Vibration from a small fan must not reach the server around it. Eight of these carry the fan, which weighs about 95 g and has rotors turning at 192 and 258 Hz; we want it to sway at 110 Hz or less.

Datum is the fan's end face. The fan's flange is 5 mm thick with a 3.5 mm through hole, and there is 14 mm of free depth behind it. On one side there, the outer wall of the fan's duct passes 1.93 mm from the hole's axis. In front, a plastic grille offers a round seat, 3.2 wide, whose bottom is 2.2 mm from the face. The seat is 0.4 deep, and the pocket before it opens to 4.6. The mount should be under light pressure there, so that nothing rattles. It has to stay in the flange by itself while the grille is fitted, and go in by hand with a simple tool. Warm air, 40 °C and more, for five years. 2.4 million a year.

A soft pin that fills the flange's hole and touches the grille only with its tip does the job. EPDM stands years of warm air, and a mould that parts along the pin releases its small undercuts.

The neck is 3.2 wide and 2.6 long. The grille's seat is at 2.2, so it is squeezed by 0.4. Only its last 0.4 is held, and the free part shears. For 100 Hz the eight together need 0.095 x (2π x 100)² = 37.5 N/mm, under 5 N/mm each; the true figure is to be measured.

A collar of 4.4 rests on the fan's face. The body fills the 3.5 hole, and a barb 4.1 wide sits behind the flange. Its radius of 2.05 is 0.12 more than the duct's wall leaves, so the rubber is pressed in by that much on this side. A tail of 2.9 leads it in.

A 1.3 bore runs from the neck to just past the barb and ends blind. A rod pushed into it stretches the pin, which thins it and carries the barb through. The bore also softens the neck.

CAD program (CadQuery, mm):

```python
"""Rubber mount. Rubber pin: z = 0 is the fan's face, the neck ends in the grille and the barb lies behind the flange."""

import cadquery as cq

FAN_LENGTH = 56
FLANGE = 5
HOLE_D = 3.5
GRILLE_X = 28.7
MOUNT_TAIL = 4.5
MOUNT_COLLAR_D, MOUNT_NECK_D, MOUNT_BORE, MOUNT_SQUEEZE = 4.4, 3.2, 1.3, 0.4
MOUNT_POCKET = 1.5


def turned(profile):
    """Revolves the profile (r, z) about z."""
    return cq.Workplane("XZ").polyline(profile).close().revolve(360, (0, 0, 0), (0, 1, 0))


def mount_bore():
    """For the rod that stretches the pin and pushes its barb through the flange."""
    return cq.Workplane("XY", origin=(0, 0, -FLANGE - 1.5)).circle(MOUNT_BORE / 2).extrude(2 * FLANGE)


head, r = GRILLE_X - FAN_LENGTH / 2 + MOUNT_POCKET + MOUNT_SQUEEZE, HOLE_D / 2
neck, collar = MOUNT_NECK_D / 2, MOUNT_COLLAR_D / 2
mount = (
    turned([(0, head), (neck, head), (neck, 0.6), (collar, 0.3), (collar, 0), (r, 0), (r, -FLANGE), (r + 0.3, -FLANGE), (r + 0.3, -FLANGE - 0.3),
            (r - 0.3, -FLANGE - 1.2), (r - 0.3, -FLANGE - MOUNT_TAIL), (0, -FLANGE - MOUNT_TAIL)])
    .faces("<Z").edges().fillet(1)
    .cut(mount_bore())
)

result = mount
```
